Four of these connect the battery cells of each pack to its circuit board, 120,000 a year, each carrying 15 A for two minutes. With the cell's end face and the board's top as datums, the cell's axis is 2.1 mm above the board, and its positive contact is a cap 6.6 mm across; the board is 1.6 mm thick and has a plated slot 12.8 × 0.6 mm whose middle lies 3.85 mm from the cell's face. At one place two connectors from facing cells, 8 mm apart, share a slot 0.9 mm wide. The joint to the cell is laser welded, the one to the board soldered from below, and the cell can shift 0.1 mm along its axis in a shock.

Carrying 15 A through a strip of 12 × 0.3 mm gives 4.2 A/mm², modest for copper. Nickel plating protects the copper and suits both weld and solder.

The strip is bent to a Z. The leg lies flat on the cell and reaches 6 mm above the board, so it covers most of the cap. The middle runs 0.3 mm above the board without touching it. It lies along the cell's shift, though, so it is no spring: 0.1 mm bends the strip for good at its two bends. With copper that yields at 250 MPa and a lever of 0.45 mm this takes some 300 N. It enters the solder, 12 × 1.6 mm, at the upper edge, 0.8 mm from its middle, together with the strip's own bending moment of 68 N·mm, so the solder sees about 76 MPa from thrust and bending together. Lead-free solder bears about 40 MPa briefly, so a single shock may crack the joint, and repeated ones may crack the copper. The middle must therefore run 2 mm above the board instead of 0.3 mm. That gives the tail a lever of 2.15 mm, and the force falls to some 63 N and the stress in the solder to about 26 MPa. The leg then still lies on the upper 2.8 mm of the cap, open to the laser. The strip still bends for good, though less sharply, so repeated shocks remain a risk to the copper. The tail's outer face is 4.0 mm from the cell, half the gap between facing cells, so two tails stand back to back in the shared slot. It reaches 2.6 mm down, 1 mm past the board, for the solder.

At this volume a progressive die stamps and bends it. Inside bend radii equal the thickness, and the outer corners are rounded to 1 mm.

CAD program (FreeCAD, mm):

```python
"""Cell tab. A Z: the leg's welding face is y = 0, the jog stands free over the board at z = 0, the tail goes through a slot."""

import FreeCAD as App
import Part
from FreeCAD import Vector

CELL_GAP = 8
STRIP_T, STRIP_W, STRIP_R = 0.3, 12, 1
TAB_H, TAB_LIFT, TAB_JOG, TAB_TAIL, BEND_R = 6, 0.3, CELL_GAP / 2, 2.6, 0.3

top, tail = TAB_LIFT + STRIP_T, TAB_JOG - STRIP_T
# centres of the two bends
y1, z1 = STRIP_T + BEND_R, top + BEND_R
y2, z2 = tail - BEND_R, TAB_LIFT - BEND_R


def point(y, z):
    return Vector(-STRIP_W / 2, y, z)


def line(a, b):
    return Part.LineSegment(point(*a), point(*b)).toShape()


def bend(a, centre, b):
    """Quarter arc from a to b."""
    start, c, end = point(*a), point(*centre), point(*b)
    middle = c + (start - c + end - c) * 0.5**0.5
    return Part.Arc(start, middle, end).toShape()


profile = Part.Wire([
    line((0, TAB_H), (0, z1)),
    bend((0, z1), (y1, z1), (y1, TAB_LIFT)),
    line((y1, TAB_LIFT), (y2, TAB_LIFT)),
    bend((y2, TAB_LIFT), (y2, z2), (tail, z2)),
    line((tail, z2), (tail, -TAB_TAIL)),
    line((tail, -TAB_TAIL), (TAB_JOG, -TAB_TAIL)),
    line((TAB_JOG, -TAB_TAIL), (TAB_JOG, z2)),
    bend((TAB_JOG, z2), (y2, z2), (y2, top)),
    line((y2, top), (y1, top)),
    bend((y1, top), (y1, z1), (STRIP_T, z1)),
    line((STRIP_T, z1), (STRIP_T, TAB_H)),
    line((STRIP_T, TAB_H), (0, TAB_H)),
])
tab = Part.Face(profile).extrude(Vector(STRIP_W, 0, 0))

# the corners at both ends of the strip
corners = []
for edge in tab.Edges:
    c = edge.CenterOfMass
    at_end = abs(c.z - TAB_H) < 1e-6 or abs(c.z + TAB_TAIL) < 1e-6
    if at_end and abs(abs(c.x) - STRIP_W / 2) < 1e-6:
        corners.append(edge)
tab = tab.makeFillet(STRIP_R, corners)

result = tab
Part.show(result)
```
